Each front suspension arm of a van swings on two flanged polyurethane bushes, and this part houses them. A bush body is 35.4 mm across and 55 mm long, with a flange 45 mm across and 4 mm thick. The bushes enter from both ends, and over their flanges the assembly must measure 179.6 mm, to match the steel sleeve that a bolt clamps in the chassis fork. The arm is a 10 mm steel plate whose edge meets the part along 160 mm. In full braking the worst arm brings 6.8 kN along the pivot axis, acting at its outer ball joint 280 mm away. Road spray reaches it. 3,200 a year.

Two flanges of 4 mm leave 171.6 mm for the tube. The bore is 35 mm, so each bush goes in with 0.4 mm of squeeze and stays put.

The wall follows from the thrust. In braking, 6.8 kN passes through one end face into a soft flange. With an outside of 45 mm the end covers the whole flange, 628 mm², and the pressure is about 11 MPa. A thinner wall would press harder on the polyurethane.

The same force tries to turn the arm with 1.9 kN m. The bushes resist it as a pair about 117 mm apart, with some 16 kN each, and the tube passes that to the plate's long weld. I choose S355, like the arm. Precision tube comes with the bore close enough to press into, so it only needs sawing to length and deburring, since a burr would shave the bushes. Bare S355 rusts in road spray, so the tube is painted together with the arm, after welding and before the bushes go in. Plugs keep the paint out of the bore, where it would add to the squeeze; the bushes then close the bore against the spray.

CAD program (FreeCAD, mm):

```python
"""Pivot tube."""

import FreeCAD as App
import Part
from FreeCAD import Vector

PIVOT_TUBE = (45, 5, 171.6)


def centred(length):
    return (-length / 2, length / 2)


def pipe(outside, inside, span):
    base = Vector(0, 0, span[0])
    length = span[1] - span[0]
    return Part.makeCylinder(outside / 2, length, base).cut(Part.makeCylinder(inside / 2, length, base))


BUSH_BORE = PIVOT_TUBE[0] - 2 * PIVOT_TUBE[1]

pivot = pipe(PIVOT_TUBE[0], BUSH_BORE, centred(PIVOT_TUBE[2]))

result = pivot
Part.show(result)
```
